- 24 magnet pins rise between sample wells. Each is glued into a plug, and this part is the floor on which the plugs stand.
- The plugs are 7.2 mm across, in a 6 × 4 pattern at 18 mm pitch. They sit in bores of a plate above, open at the bottom, and must slide 0.25 mm sideways to find their place.
- The magnets' ends are flush with the plugs' undersides.
- Below is a carrier, 110 × 74 mm, with an open pocket of 90 × 58 mm in its middle.
- Four M3 screws pass from the plate into the carrier at x = ±50, y = ±18.
- The carrier's face is 20 mm from its turning axis. The pins are 40 mm long, and their tips swing past a heat sink 75 mm from that axis.
- If a plate is misplaced, the pins together may be pushed down with 470 N.
- 150 per year.

Eight plugs stand wholly over the carrier's open pocket and could sink into it, and the other 16 overlap its edge, so a sheet has to bridge it. It is laser-cut from 2 mm 6061-T6, tumbled and anodised.

The material matters here. The magnets touch the floor, and on a steel sheet they would cling and stop the plugs from sliding. Aluminium does not attract them.

Any extra thickness would move the pin tips outward, towards the heat sink, so the sheet is thin. It is still strong enough. If all pins were pushed at once, the pocket area would carry 470 / (90 × 58) = 0.09 MPa. Taken as a strip resting on the pocket's long edges, that gives 0.09 × 58² / 8 × 6 / 2² = 57 MPa.

The outline follows the carrier, 110 × 74 mm with 4 mm corners. The only holes are four of 3.4 mm, so the screws that hold the plate above clamp the floor too.

The part in FreeCAD (millimetres):

```python
"""Pin floor."""

import FreeCAD as App
import Part
from FreeCAD import Vector

SKIN = 2
CARRIER = (110, 74)
CLEAR = {3: 3.4, 4: 4.5, 5: 5.5, 6: 6.6}


def grid(du, dv):
    return [(x, y) for x in (-du / 2, du / 2) for y in (-dv / 2, dv / 2)]


MAGNET_SCREWS = grid(100, 36)


def holes(spots, d, depth):
    return [Part.makeCylinder(d / 2, depth, Vector(x, y, 0)) for x, y in spots]


def carrier_layer(thickness):
    length, width = CARRIER
    plate = Part.makeBox(length, width, thickness, Vector(-length / 2, -width / 2, 0))
    corners = [e for e in plate.Edges if e.BoundBox.ZLength > thickness / 2]
    return plate.makeFillet(4, corners)


result = carrier_layer(SKIN).cut(holes(MAGNET_SCREWS, CLEAR[3], SKIN))
Part.show(result)
```
